Close the top of a loader carriage's cover against chips and mist, and leave a way for the lifting arm. The cover is a U of 1.5 mm sheet steel, 440 mm wide and 287 mm deep outside, open at the back, with front corners of 50 mm radius. Measure x from the middle of its width and y from its front. The arm with its cable chain and stop block moves up and down through the top: together they reach from x = 5 to 188 mm, and screw heads in front come to y = 66 mm. Behind the arm, the chain's way must stay open to the back edge. The piece carries only itself. We build 150 carriages a year.

The top follows the cover's outline, 440 × 287 mm with two 50 mm corners, so that the seam can be welded and dressed flush. It is 1.5 mm DC01 like the wall it joins, laser-cut flat, and powder coated with the cover after welding.

A closed window would trap the arm and its chain. The opening is a notch from the back edge, so the finished cover goes on from the front with the arm in place. It runs from x = −4 to 196 mm and comes forward to y = 63 mm. That leaves 9 mm beside the chain, 8 mm beside the stop block and 3 mm before the screw heads. The inner corners have a 10 mm radius.

The notch leaves a strip only 24 mm wide on one side, which the welded wall below holds straight.

CAD program (CadQuery, mm):

```python
"""Cover top."""

import cadquery as cq

SHEET = 1.5
SEAT_Y = 392
BLOCK_H = 30
COVER_X = -508
COVER_W = 440
COVER_Y = 75
COVER_R = 50
COVER_GAP_X = (-512, -312)
COVER_GAP_Y = 138
PLATE_BACK = SEAT_Y - BLOCK_H
WINDOW_R = 10


def make_cover_top():
    depth = PLATE_BACK - COVER_Y
    # arm, stop and chain pass here
    window = (
        cq.Workplane("XY")
        .box(
            COVER_GAP_X[1] - COVER_GAP_X[0],
            2 * (PLATE_BACK - COVER_GAP_Y),
            SHEET,
            centered=(True, True, False),
        )
        .edges("|Z")
        .fillet(WINDOW_R)
        .translate((sum(COVER_GAP_X) / 2 - COVER_X, depth, 0))
    )
    return (
        cq.Workplane("XY")
        .box(COVER_W, depth, SHEET, centered=(True, False, False))
        .edges("|Z")
        .edges("<Y")
        .fillet(COVER_R)
        .cut(window)
    )


result = make_cover_top()
```
